Two pressed levers of a battery clamp swing 38° on this pin, which runs through four ears 0.9 mm thick with 5 mm holes. Measured from the middle of the clamp, the inner pair's outer faces lie at 10 mm each side and the outer pair's at 11.9 mm. These are faces of bare steel: a soft PVC coat 0.4 mm thick covers the levers, but not the holes or the seats of the pin's head and washer. A spring coil with a bore of 16.9 mm presses on the pin between them with up to 25 N. With 100 N on a battery post and the spring's push on the handle, each lever pulls on the pin with up to 170 N, shared by its two ears. The pin goes in from one side while a fixture holds the levers, and is then secured over a washer 0.8 mm thick with a 4.3 mm bore. The levers must still turn freely afterwards, but not wobble. The yearly need is 200,000, for use in damp air.

The joint has to be closed firmly and still turn, so the pin gets a shoulder. The 4.9 mm shank is 24.2 mm long under the head, against 23.8 mm over the ears. The washer seats on the step, and 0.4 mm of end play remains once the tail is set.

Beyond the step a 4 mm neck passes through the washer. Its end has a 3 mm hollow and is rolled out to 6.4 mm. The head is a low dome, 8.8 mm across.

In the 5 mm holes the shank has 0.1 mm of play, which keeps the levers in line. Strength is no issue: neighbouring ears, 1.9 mm apart, and the coil at mid-span bend it with (85 × 1.9 + 25 × 19.1 / 4) / (π × 4.9³ / 32) = 24 MPa. Soft C10C steel is therefore enough. It is cold-headed, which suits the volume and leaves a tail that rolls without cracking, then zinc-plated.

The model, in CadQuery:

```python
"""Pivot rivet, with its tail set. The origin is under the head and the shank points to +z; the middle of the clamp is at z = 12.1."""

import cadquery as cq

SHEET = 0.9  # the steel under the coat
COAT = 0.4  # soft PVC on all but the holes and the seats of jaw, heads and washer
PLAY = 0.2  # for the scatter of pressings and coat
EAR_GAP = 2 * COAT + PLAY
HALF = 10
EAR_SET = SHEET + EAR_GAP  # the lower ears stand outside the upper ones
RIVET_D = 4
HEAD_D, HEAD_H, HEAD_RIM, RIM_R, NECK_R = 8.8, 1.4, 0.9, 0.3, 0.2
HOLLOW_D, HOLLOW_DEPTH, ROLL_D, ROLL_H = 3, 0.8, 6.4, 0.7  # a rivet's hollow tail, rolled over
WASHER_T = 0.8
PIVOT_D = 4.9
PIVOT_L = 2 * (HALF + EAR_SET + PLAY)  # the shoulder keeps the rivet from pinching the ears

grip = PIVOT_L + WASHER_T

# The dome is level at its crown and meets the rim
dome_rise = HEAD_H - HEAD_RIM
dome_r = ((HEAD_D / 2) ** 2 + dome_rise**2) / (2 * dome_rise)
dome_x = HEAD_D / 4
dome_z = -HEAD_H + dome_r - (dome_r**2 - dome_x**2) ** 0.5

result = (
    cq.Workplane("XZ")
    .moveTo(0, -HEAD_H)
    .threePointArc((dome_x, dome_z), (HEAD_D / 2, -HEAD_RIM))
    .lineTo(HEAD_D / 2, 0)
    .lineTo(PIVOT_D / 2, 0)
    .lineTo(PIVOT_D / 2, PIVOT_L)
    .lineTo(RIVET_D / 2, PIVOT_L)
    .lineTo(RIVET_D / 2, grip)
    .lineTo(ROLL_D / 2, grip)
    .threePointArc(((HOLLOW_D + ROLL_D) / 4, grip + ROLL_H), (HOLLOW_D / 2, grip))
    .lineTo(HOLLOW_D / 2, grip - HOLLOW_DEPTH)
    .lineTo(0, grip - HOLLOW_DEPTH)
    .close()
    .revolve(360, (0, 0, 0), (0, 1, 0))
    # rim of the head
    .edges(cq.selectors.BoxSelector((-1, -1, -HEAD_RIM - 0.1), (1, 1, -HEAD_RIM + 0.1)))
    .fillet(RIM_R)
    # neck, where the shank meets the head
    .edges("%CIRCLE")
    .filter(lambda e: abs(e.Center().z) < 0.01 and abs(e.radius() - PIVOT_D / 2) < 0.01)
    .fillet(NECK_R)
)
```
